The gear motor in our toy would spin round its own output shaft unless something held its case. This part does that, and it also keeps the toy's two side plates at their distance.

Datum is the toy's centre plane. The gearbox is 18.8 mm wide, centred, with a 3 mm through hole. The side plates' inner faces are 18.75 mm each way from the datum. They are 2.5 mm plywood with 2.1 mm holes in line with the gearbox's. Outside each goes a soft collar, 3.5 mm long, with a 1.9 mm bore.

The motor's torque puts only 2 N on the part, but a child leaning on the battery holder can put 107 N on it through the gearbox. It is slid in from one side during assembly, before the second side plate goes on. 20,000 a year.

Bending sets the thickness. With 53.5 N at each side plate, 10.6 mm from the gearbox's edge, a 2.9 mm rod sees 53.5 × 10.6 / 2.39 = 237 MPa. At 2 mm all along it would see about 720 and bend for good.

So the middle is 2.9 mm, which also fills the gearbox's 3 mm hole with little play. It is 37.5 mm long, and its shoulders set the distance between the plates. The ends drop to 2 mm for the plates and collars. There the lever is only half the plywood's thickness, so the thinner steel is enough.

Overall length is 51 mm, leaving 0.75 mm beyond each collar. Both ends are turned from cold-drawn 2.9 mm C10C on an automatic lathe, which leaves the shoulders square. One cold-heading blow can't extrude them: from 2.9 to 2 mm the section shrinks by 52%, and an open die manages only about 30% before the rod bulges. The shoulders' edges are rounded by 0.2 mm to pass through the gearbox, and the tips are chamfered.

The model, in FreeCAD:

```python
"""Motor rod. Its middle is the origin; its shoulders stand between the body plates."""

import FreeCAD as App
import Part
from FreeCAD import Vector

BODY_GAP = 37.5  # between the body plates
SHAFT_D = 2
SHANK_D = 2.9  # between the 2 mm ends; the steps are the stops for the plates
LEAD_IN = 0.3
ROD_L = 51
ROD_EDGE_R = 0.2  # leads its shoulders through the gearbox


def rims(part, diameter):
    """The round edges of that diameter."""
    return [e for e in part.Edges
            if isinstance(e.Curve, Part.Circle) and abs(2 * e.Curve.Radius - diameter) < 1e-3]


rod = Part.makeCylinder(SHAFT_D / 2, ROD_L, Vector(0, 0, -ROD_L / 2))
rod = rod.makeChamfer(LEAD_IN, rims(rod, SHAFT_D))
shank = Part.makeCylinder(SHANK_D / 2, BODY_GAP, Vector(0, 0, -BODY_GAP / 2))
rod = rod.fuse(shank).removeSplitter()
rod = rod.makeFillet(ROD_EDGE_R, rims(rod, SHANK_D))

result = rod
Part.show(result)
```
